- Covers a small bevel wheel on top of a prosthetic hand's drive, so that the soft outer hand can't be drawn into the teeth and grease stays in.
- Datum: centre of the round seat below, z = 0 on its top face. The seat is 20 mm across.
- Bevel wheel: turns about the y axis at z = 0. No point of its teeth or back lies more than 8.85 mm from the datum.
- The wheel's hub, 7.5 mm across, reaches to y = +2.8 mm.
- A wall of the seat's part stands at y = −5.5 mm and closes that side up to z = 6.9 mm. Its top is flat, and the room above it is free as far as y = −6.8 mm.
- One M2 thread in the seat at y = 7.3 mm; the screw's head is 4 mm across and is driven from above.
- Load: the soft hand leaning on it.
- Grease, up to 60 °C; 1,000 a year.

The wheel sweeps part of a ball, so the closest cover is a dome. Its outside radius is 10 mm, flush with the seat, and its 0.9 mm wall leaves 9.1 mm inside, about 0.25 mm clear of the wheel. It is cut off at y = −5.5, where the neighbouring wall takes over.

A plain cut wouldn't quite keep the grease in. The dome's opening there is 7.25 mm high and the wall only 6.9 mm, which would leave a slot 0.35 mm high and 4.4 mm wide at the top. The dome's cut edge therefore has a tongue over the wall, 5 mm wide, 1 mm thick and reaching 1 mm out to y = −6.5, which is 0.3 mm short of the end of the free room. Its underside is at z = 7.0 mm; that leaves a gap of 0.1 mm.

The screw stands inside the dome's outline. A 4.4 mm well therefore runs down to a seat 1.2 mm thick, and opens outward through the dome so that the head and driver get in. The well's own wall is 1.2 mm thick and keeps the gear room shut. It stays about 1 mm off the wheel's hub.

ABS is light and tough enough for a cover that carries only the soft hand. It is injection moulded and parted at the rim; at the cut, the core reaches out under the tongue, which so needs no slide. The well and its wall have 1° of draft, and the dome and the low tongue need none.

CAD program (CadQuery, mm):

```python
"""Gear guard."""

import cadquery as cq

DRAFT = 1
HEAD_D = 20
PAD_BACK = -5.5
DOME_WALL = 0.9
DOME_SCREW_Y = 7.3
DOME_SEAT = 1.2
TONGUE_W, TONGUE_L, TONGUE_T = 5, 1, 1
TONGUE_Z = 7  # its underside, 0.1 above the neighbouring wall

r = HEAD_D / 2

# the boss round the screw's well
boss = (
    cq.Workplane("XY", origin=(0, DOME_SCREW_Y + 3, 0))
    .slot2D(6 + 6.8, 6.8, 90)
    .extrude(r, taper=-DRAFT)
)
cavity = (
    cq.Workplane("XY")
    .sphere(r - DOME_WALL)
    .rotate((0, 0, 0), (0, 0, 1), -90)
    .cut(boss)
)
well = (
    cq.Workplane("XY", origin=(0, DOME_SCREW_Y + 3, DOME_SEAT))
    .slot2D(6 + 4.4, 4.4, 90)
    .extrude(r, taper=-DRAFT)
)
screw_hole = cq.Workplane("XY").center(0, DOME_SCREW_Y).circle(1.1).extrude(r, both=True)
back = (
    cq.Workplane("XZ", origin=(0, PAD_BACK, 0))
    .rect(2 * HEAD_D, 2 * HEAD_D)
    .extrude(r)
)

# the tongue over the wall keeps the grease in
tongue = (
    cq.Workplane("XY", origin=(0, PAD_BACK - TONGUE_L, TONGUE_Z))
    .box(TONGUE_W, TONGUE_L, TONGUE_T, centered=(True, False, False))
)

result = (
    cq.Workplane("XY")
    .sphere(r, angle1=0, angle2=90)
    .cut(cavity)
    .cut(well)
    .cut(screw_hole)
    .cut(back)
    .union(tongue)
)
```
